- Job: closes the open side of a mains supply box and carries its electrical entries. 200 a year.
- Datum: centre of the opening, seen from inside, x right and y up.
- Opening: 132 mm wide between two wall returns of 1.5 mm sheet, each 24 mm wide. The panel lies behind them, in a clear height of 84.7 mm. The returns have M3 clearance holes on 146 × 60 mm.
- Entries: a snap-in C14 inlet with switch, cut-out 47.5 × 27.5 mm, 24 mm deep; an M16 cable gland at y = −21.4 with a nut 22 mm across flats; an M4 earth point for five ring tags.
- Behind the panel: two posts at x = ±52.5, 16 mm away; a fan above y = 12.6, 12 mm away.
- The fan's air must leave here.
- Indoors; the inside can't be reached once the lid is on.

The panel must be fixed from outside and earthed, and it has to fit every entry under the fan. I laser it from 1.52 mm 5052 sheet, which suits the inlet's snaps and needs no bend.

At 160 × 84.3 mm it overlaps each return by 14 mm. Four 4.2 mm holes on 146 × 60 take M3 clinch nuts, so the screws go in from outside.

The inlet is deeper than the gap to the posts, so it sits between them at (−16, −18), with its top edge at y = −4, below the fan. The gland hole, Ø16.3, is at x = −54.5 and leaves 6.6 mm of metal beside the inlet. The earth stud's Ø4 hole is on the inlet's other side, at (17, −28), for a short earth wire.

The remaining width takes six upright slots, 40 × 4 mm at 7 mm pitch. They give about 940 mm² of outlet and leave 3 mm webs.

The model, in CadQuery:

```python
"""Back panel."""

import cadquery as cq

PORT_H = 24  # the gland's centre over the box's underside
SHEET = 1.52
TRIM_T = 3.04
BACK_W = 160
BACK_SCREWS = (146, 60)
CLINCH_HOLE = 4.2
LID_POST_L = 92
GASKET_T = (3, 2)
STUD_FOOT = (5.5, 0.8)
INLET = (47.5, 27.5)
INLET_AT = (-16, -18)
EARTH_AT = (17, -28)
LOUVRES, LOUVRE = [(28 + 7 * k, -14) for k in range(6)], (40, 4)  # air outlet
GLAND_D = 16
GLAND_X = -54.5

LID_Z = LID_POST_L + STUD_FOOT[1]
WALL_TOP = LID_Z - TRIM_T - GASKET_T[1]
WALL_H = WALL_TOP - TRIM_T
GLAND_AT = (GLAND_X, PORT_H - (TRIM_T + WALL_H / 2))

inlet = (
    cq.Workplane("XY")
    .box(*INLET, SHEET, centered=(True, True, False))
    .edges("|Z")
    .fillet(1)
    .translate((*INLET_AT, 0))
)

panel = (
    cq.Workplane("XY")
    .box(BACK_W, WALL_H - 0.4, SHEET, centered=(True, True, False))
    .edges("|Z")
    .fillet(2)
    .cut(inlet)
    .pushPoints(LOUVRES)
    .slot2D(*LOUVRE, 90)
    .cutBlind(SHEET)
    .rarray(*BACK_SCREWS, 2, 2)
    .circle(CLINCH_HOLE / 2)
    .cutBlind(SHEET)
    .pushPoints([EARTH_AT])
    .circle(2)
    .cutBlind(SHEET)
    .pushPoints([GLAND_AT])
    .circle(GLAND_D / 2 + 0.15)
    .cutBlind(SHEET)
)

result = panel
```
